A vehicle's drive wheel and front castor sit at the two ends of a rocking arm, one arm on each side. Design the arm, if possible as one piece for both sides. Datum: drive axle, mm.

- Axle: two 25 x 52 x 15 ball bearings, 10 apart. The wheel's middle is 53 outboard of the arm's middle.
- Reducer on the inner face: 80 square, 52 pilot, four M8 threads on a 70 circle; 80 N m at peak.
- Pivot: 20 pin, 270 ahead of the axle, in two flanged bushes of 25 outside diameter, 20 long. The fork round the arm is 50.4 wide and each flange takes 2.
- Castor bracket: lies 25 above the axle's level, with M8 screws 84 ahead of and 35 behind the pivot, 22 apart.
- Buffers: tops 29 below the axle, 80 either side of the pivot; travel 2.5 degrees each way.
- Upward loads: wheel 1.25 kN, castor 1.35 kN; 1.4 times as much in the hardest stop.
- 400 a year.

The arm is milled from 46 mm aluminium plate. The thickness comes from the bearings: 15 + 10 + 15 mm in one 52 mm bore, with a 3 mm lip behind the outer one and 3 mm for the reducer's pilot. Bearing bore and pivot bore are cut in one set-up, which keeps axle and pin parallel.

Round the axle the arm is 80 mm high, to match the reducer. Its four screws come from outside and their heads are sunk 9 mm, so they clear the wheel. The rest is 50 mm high, which puts the upper edge at the bracket and leaves 4 mm above the buffers.

The outline is symmetrical about the axle's level, and both edges have the bracket's M8 threads. Turned over, the same arm fits the other side.

The weakest section is at the threads 35 mm behind the pivot. There 1.25 kN x 235 mm gives about 23 MPa, or about 40 in the hardest stop with the reducer's 80 N m added, which leaves ample room for knocks.

The part in CadQuery (millimetres):

```python
"""Wheel arm. Rocker; the same both ways up, so that one arm serves both sides. Lies flat: the axle runs along z, from z = 0 on the inner face outward; ahead is -x, and y is the height"""

import cadquery as cq

ARM_T = 46
ARM_LIP = 3
PIVOT_Y, ARM_END = -270, -368
ARM_HUB, ARM_NECK = 80, 50  # heights
BRACKET_SCREWS, BRACKET_THREAD = [(x, y) for x in (-11, 11) for y in (ARM_END + 14, PIVOT_Y + 35)], 18
B6205 = (25, 52, 15)
GEAR_PCD = 70
BUSH_D = 25
PITCH = {3: 0.5, 4: 0.7, 5: 0.8, 6: 1, 8: 1.25, 12: 1.75}
CLEAR = {3: 3.4, 4: 4.5, 5: 5.5, 6: 6.6, 8: 9, 12: 12.2}
SIDES = (1, -1)


def tap(body, plane, spots, size, depth):
    """Blind threads, drilled three pitches deeper."""
    return (
        body.copyWorkplane(cq.Workplane(plane))
        .pushPoints(spots)
        .hole(size, depth)
        .pushPoints(spots)
        .hole(round(size - PITCH[size] + 0.01, 1), depth + 3 * PITCH[size])
    )


ARM_OUTLINE_HALF = [(ARM_HUB / 2, ARM_HUB / 2, 10), (-ARM_HUB / 2, ARM_HUB / 2, 5), (-ARM_HUB / 2, ARM_NECK / 2, 9), (ARM_END, ARM_NECK / 2, 5)]

corners = [(x, s * y, r) for s in SIDES for x, y, r in ARM_OUTLINE_HALF[::s]]
part = cq.Workplane("XY").polyline([(x, y) for x, y, r in corners]).close().extrude(ARM_T)
for x, y, r in corners:
    part = part.edges(cq.selectors.NearestToPointSelector((x, y, ARM_T / 2))).fillet(r)

# bearing seat with its lip, and the pivot bush
part = (
    part.faces("<Z")
    .workplane(origin=(0, 0, 0))
    .pushPoints([(0, 0)])
    .hole(B6205[1], ARM_T - ARM_LIP)
    .pushPoints([(0, 0)])
    .hole(B6205[1] - 7)
    .pushPoints([(PIVOT_Y, 0)])
    .hole(BUSH_D)
)
part = (
    part.faces("<Z or >Z")
    .edges("%CIRCLE")
    .filter(lambda e: e.IsClosed() and round(e.radius(), 3) in (B6205[1] / 2, BUSH_D / 2))
    .chamfer(0.5)
)

# gear screws, heads sunk in the outer face
part = (
    part.copyWorkplane(cq.Workplane("XY", origin=(0, 0, ARM_T)))
    .polarArray(GEAR_PCD / 2, 45, 360, 4)
    .cboreHole(CLEAR[8], 14, 9)
)

for s in SIDES:
    edge = cq.Plane(origin=(0, s * ARM_NECK / 2, ARM_T / 2), xDir=(1, 0, 0), normal=(0, s, 0))
    part = tap(part, edge, [(y, x) for x, y in BRACKET_SCREWS], 8, BRACKET_THREAD)

result = part
```
